- Upright behind the foot of a hydraulic cylinder that swings a drill rig's boom. It backs the two lugs that hold the foot pin.
- Datum: the vertical pin axis and the top of the deck.
- Lugs: their rear edges end 100 mm behind the axis, reach 85 mm to each side of it, and lie 54 to 79 and 141 to 166 mm above the deck.
- Side cheek: a plate along the machine, inner face 85 mm outboard of the axis, rear end 125 mm behind it.
- A console plate passes 212 mm above the deck.
- Load: 190 kN pushing rearward, 110 mm above the deck; 134 kN pulling.
- Twenty a year, for use underground in wet grit.

At the deck the push bends the anchorage with 190 x 0.11 = 21 kN m. A flat post can't take this alone: 170 mm wide and 25 mm thick, it would see about 1,180 MPa. So the post is one leg of an angle. Its outer edge is welded to the cheek, which stands edge-on to the force and is stiff in that direction. The post closes the cheek's rear end, backs both lugs over their full width and carries shear, 190,000 / (170 x 25) = 45 MPa.

That leaves a plain rectangle, 170 x 210 x 25 mm, laser-cut from S355. The thickness fills the space from the lugs' rear edges to the cheek's end, and the height stops 2 mm under the console plate. It needs no holes or bends.

The part in FreeCAD (millimetres):

```python
"""Anchor post, drawn lying flat.

X is the height above the ground, with the top of the deck at 790. Y runs across the machine from the pin axis.
Z runs rearward from the lugs' rear edges, 100 behind the pin axis.
"""

import FreeCAD as App
import Part
from FreeCAD import Vector

STOUT = 25
DECK_Z = 790
SWING_ANCHOR = (-880, 470)
ANCHOR_Y = 555
CONSOLE_Z = 1002

half = ANCHOR_Y - SWING_ANCHOR[1]
result = Part.makeBox(CONSOLE_Z - 2 - DECK_Z, 2 * half, STOUT, Vector(DECK_Z, -half, 0))
Part.show(result)
```
